On the outer side of a walking robot's left knee, the knee drive's output has to be joined to the shin. Take the knee axis as origin, with x outward from the shin's centre plane, y backward and z up. The output face lies at x = 74, with eight M3 threads on a 36 mm circle, a 22 mm boss 2 mm high, and four 3 mm dowels on the same circle, 4.5 mm proud and 22.5 degrees off the fore-aft line. The shin's side is at x = 58 and its top at z = -45.4. A slot in that side, 54.1 mm wide and 12.3 mm deep, is centred on y = -31.4 and runs down to z = -95.4, where its corners have a radius of 6.5 mm; its front and rear walls are 3 mm thick. Each wall has three 3.4 mm screw holes, at x = 52 and z = -56.4, -68.4 and -80.4. The drive gives 90 N m at its peak, and the leg carries about 520 N. Stay inside x = 90. Twenty are needed a year.

The shin lies 16 mm further in than the output face and 31 mm further forward, so the cheek is a plate with a thick foot. The plate is 7 mm of 6061-T6. Just above the shin it is over 60 mm wide, and 90 N m in its own plane gives 90,000 / (7 x 60² / 6) = 21 MPa.

The foot fills the 16 mm step and carries a tongue, 54 mm wide and 12 mm deep, that drops into the slot. The tongue takes the torque on its flanks. It stops 0.3 mm short of the slot's floor, so the cheek seats on the shin's side alone. Three M3 screws enter it through each of the slot's walls.

Solid, the foot would be 35 mm thick, so it is pocketed from the inside, down to a 4 mm skin in the upper part and 12 mm in the lower. A slanting facet takes off the lower outer corner and leaves about 3.7 mm over the pocket. It is milled from both sides, with the facet cut on an angle plate.

The part in FreeCAD (millimetres):

```python
"""Left outer knee cheek. In the shin's coordinates, in which the knee axis lies at y = 31.4, z = 298.4."""

import math
import FreeCAD as App
import Part
from FreeCAD import Vector

X, Y = Vector(1, 0, 0), Vector(0, 1, 0)
BOTH = (1, -1)


def sin(degrees):
    return math.sin(math.radians(degrees))


def cos(degrees):
    return math.cos(math.radians(degrees))


# M3
THREAD, PITCH, CLEARANCE, COUNTERBORE = 3, 0.5, 3.4, 6

SHIN = 300
TIGHT = 0.02
SIDE = 54  # the square of the case
BOLT_CIRCLE = 36
PILOT = 22
HORN_THICKNESS = 5.5
FLANGE = 3  # the walls that lie on a servo's flanks
LEG_HALF = SIDE / 2 + FLANGE
LEG_CENTRE = 18
LEG_WIDTH = 116
LEG_LEAN = 6
SHIN_TOP, SHIN_NOTCH, NOTCH_DEPTH, NOTCH_RADIUS = 253, 203, 12, 6.5
KNEE_HORN, KNEE_CHEEK, KNEE_CHEEK_FOOT, KNEE_CHEEK_BEND, KNEE_FACET, KNEE_CHEEK_LAND = 92, 7, 187, 218, 34, 4
KNEE_IN_SHIN = (SHIN * sin(LEG_LEAN), SHIN * cos(LEG_LEAN))


def block(xs, ys, zs):
    return Part.makeBox(xs[1] - xs[0], ys[1] - ys[0], zs[1] - zs[0], Vector(xs[0], ys[0], zs[0]))


def span(width, middle=0):
    return middle - width / 2, middle + width / 2


def along_x(shape):
    return [e for e in shape.Edges if e.BoundBox.YLength < 0.01 and e.BoundBox.ZLength < 0.01]


def ring(diameter, count, x, start=0):
    """Points round the knee axis."""
    y, z = KNEE_IN_SHIN
    angles = [start + k * 360 / count for k in range(count)]
    return [Vector(x, y + diameter / 2 * cos(a), z + diameter / 2 * sin(a)) for a in angles]


def cheek_outline(radius, axis, points):
    """Runs anticlockwise through the points, and round the axis on tangents from the last to the first."""
    def touch(point, way):
        p = point - axis
        turn = App.Rotation(X, way * math.degrees(math.acos(radius / p.Length)))
        return axis + turn.multVec(p * (radius / p.Length))

    start, end = touch(points[-1], 1), touch(points[0], -1)
    sides = Part.makePolygon([end, *points, start])
    arc = Part.Arc(start, axis + Vector(0, 0, radius), end)
    return Part.Face(Part.Wire(sides.Edges + [arc.toShape()]))


inside, outside, shin = KNEE_HORN - LEG_CENTRE, KNEE_HORN - LEG_CENTRE + KNEE_CHEEK, LEG_WIDTH / 2
axis = Vector(inside, *KNEE_IN_SHIN)
points = [(-LEG_HALF, SHIN_TOP), (-LEG_HALF, KNEE_CHEEK_FOOT), (LEG_HALF, KNEE_CHEEK_FOOT), (LEG_HALF, KNEE_CHEEK_BEND)]

# The cheek, rounded at its bend
cheek = cheek_outline(SIDE / 2, axis, [Vector(inside, a, b) for a, b in points]).extrude(X * KNEE_CHEEK)
bend = Vector((inside + outside) / 2, LEG_HALF, KNEE_CHEEK_BEND)
cheek = cheek.makeFillet(20, [e for e in cheek.Edges if (e.CenterOfMass - bend).Length < 0.01])

# The block on the shin's side, and the tongue in its notch
foot = block((shin, inside), span(2 * LEG_HALF), (KNEE_CHEEK_FOOT, SHIN_TOP))
tongue = block((shin - NOTCH_DEPTH, shin), span(SIDE), (SHIN_NOTCH, SHIN_TOP))
tongue = tongue.makeFillet(NOTCH_RADIUS, [e for e in along_x(tongue) if e.CenterOfMass.z < SHIN_NOTCH + 1])
cheek = cheek.multiFuse([foot, tongue]).removeSplitter()

# Pockets
for height, wall in ((26, 4), (42, 12)):
    pocket = block((shin - NOTCH_DEPTH, outside - wall), span(36), (SHIN_TOP - 4 - height, SHIN_TOP - 4))
    cheek = cheek.cut(pocket.makeFillet(5.5, along_x(pocket)))
cheek = cheek.removeSplitter()

# The facet at its foot
side = span(4 * LEG_HALF)[0]
facet = Part.makePolygon([
    Vector(outside, side, KNEE_CHEEK_FOOT + KNEE_FACET),
    Vector(shin + KNEE_CHEEK_LAND, side, KNEE_CHEEK_FOOT),
    Vector(outside, side, KNEE_CHEEK_FOOT),
    Vector(outside, side, KNEE_CHEEK_FOOT + KNEE_FACET),
])
cheek = cheek.cut(Part.Face(facet).extrude(Y * (4 * LEG_HALF)))

holes = [Part.makeCylinder(PILOT / 2, KNEE_CHEEK, axis, X)]

# Through holes for the horn's screws, with their counterbores
grip = 5
for p in ring(BOLT_CIRCLE, 8, inside):
    holes.append(Part.makeCylinder(CLEARANCE / 2, KNEE_CHEEK, p, X))
    holes.append(Part.makeCylinder(COUNTERBORE / 2, KNEE_CHEEK - grip, p + X * grip, X))

# Reamed, and a little deeper than the dowels reach
proud = 10 - HORN_THICKNESS
for i in BOTH:
    for j in BOTH:
        p = axis + Vector(0, i * BOLT_CIRCLE / 2 * cos(22.5), j * BOLT_CIRCLE / 2 * sin(22.5))
        holes.append(Part.makeCylinder((3 + TIGHT) / 2, proud + 0.3, p, X))

# Threads for the tongue's screws, two pitches deeper than they reach, and below them two pitches of tap drill
depth = 8 - FLANGE + 2 * PITCH
for j in BOTH:
    for z in (218, 230, 242):
        p = Vector((LEG_WIDTH - NOTCH_DEPTH) / 2, j * (LEG_HALF - FLANGE), z)
        holes.append(Part.makeCylinder(THREAD / 2, depth, p, Y * -j))
        holes.append(Part.makeCylinder((THREAD - PITCH) / 2, depth + 2 * PITCH, p, Y * -j))

for hole in holes:
    cheek = cheek.cut(hole)

result = cheek.removeSplitter()
Part.show(result)
```
